Each boom that carries lift rotors hangs under the wing at two points. At each point we need a piece between the round boom and the wing's flat pad.

Take the boom's axis as datum. The boom is an aluminium tube, 25 mm outside with a 0.7 mm wall. The pad is 18 mm across, faces down and lies 15.5 mm above the axis. An M4 bolt comes down through its centre and through a 4.2 mm hole in both walls of the boom. A 9 mm washer and a nut close it from below.

When one rotor pulls fully and the other idles, the boom pushes up with 180 N at one point and pulls down with 115 N at the other. Its bending moment peaks at the bolt, at 27 N·m. Along the boom, 90 mm is free on each side. Outdoors, dry. 240 a year.

The bolt hole weakens the boom exactly where bending is greatest: its section modulus drops from 316 to about 246 mm³. So the piece should reinforce the tube as well as give it a flat seat. I make it a sleeve, bonded round the boom.

It is turned from 6061-T6 tube, the boom's own kind of metal, so both grow alike in the sun. The bore is 25.3 mm, which leaves room for the boom's tolerance and the glue. The length is 60 mm, with a wall of only 0.85 mm toward the ends, to keep down the jump in stiffness where the sleeve begins. Boom and sleeve together are still about 2.5 times as stiff as the bare boom. The boom can take that: even the full 27 N·m on its 316 mm³ gives 85 MPa, about a third of the alloy's yield strength.

In the middle, a band 18 mm wide and 34 mm across takes the bolt. Two flats are milled on it, each 15.5 mm from the axis. The upper one meets the pad, and the lower one, about 14 mm wide, seats the washer. A 4.2 mm hole passes through both.

The model, in build123d:

```python
"""Saddle. The boom's axis is z, with the bolt at z = 0; x points up, to the pad."""

from build123d import *

BOOM_D = 25
BOOM_PLAY = 0.3
SADDLE_L, SADDLE_D, SADDLE_BAND, SADDLE_FLAT = 60, 27, (34, 18), 15.5
CUT = Mode.SUBTRACT


def turned(profile):
    """Revolved about z from points (radius, z)."""
    with BuildPart() as piece:
        with BuildSketch(Plane.XZ):
            Polygon(*profile, align=None)
        revolve(axis=Axis.Z)
    return piece.part


BORE_D = BOOM_D + BOOM_PLAY
SADDLE = [(SADDLE_D / 2 - 0.3, SADDLE_L / 2), (SADDLE_D / 2, SADDLE_L / 2 - 0.3), (SADDLE_D / 2, SADDLE_BAND[1] / 2 + 3), (SADDLE_BAND[0] / 2, SADDLE_BAND[1] / 2)]

bore = [(BORE_D / 2, SADDLE_L / 2 - 0.4), (BORE_D / 2 + 0.4, SADDLE_L / 2)]
with BuildPart() as saddle:
    add(turned([*bore, *SADDLE, *((r, -z) for r, z in (bore + SADDLE)[::-1])]))
    Box(2 * SADDLE_FLAT, 2 * SADDLE_D, SADDLE_L + 2, mode=Mode.INTERSECT)
    with Locations(Plane.YZ):
        Cylinder(2.1, 2 * SADDLE_D, mode=CUT)

result = saddle.part
```
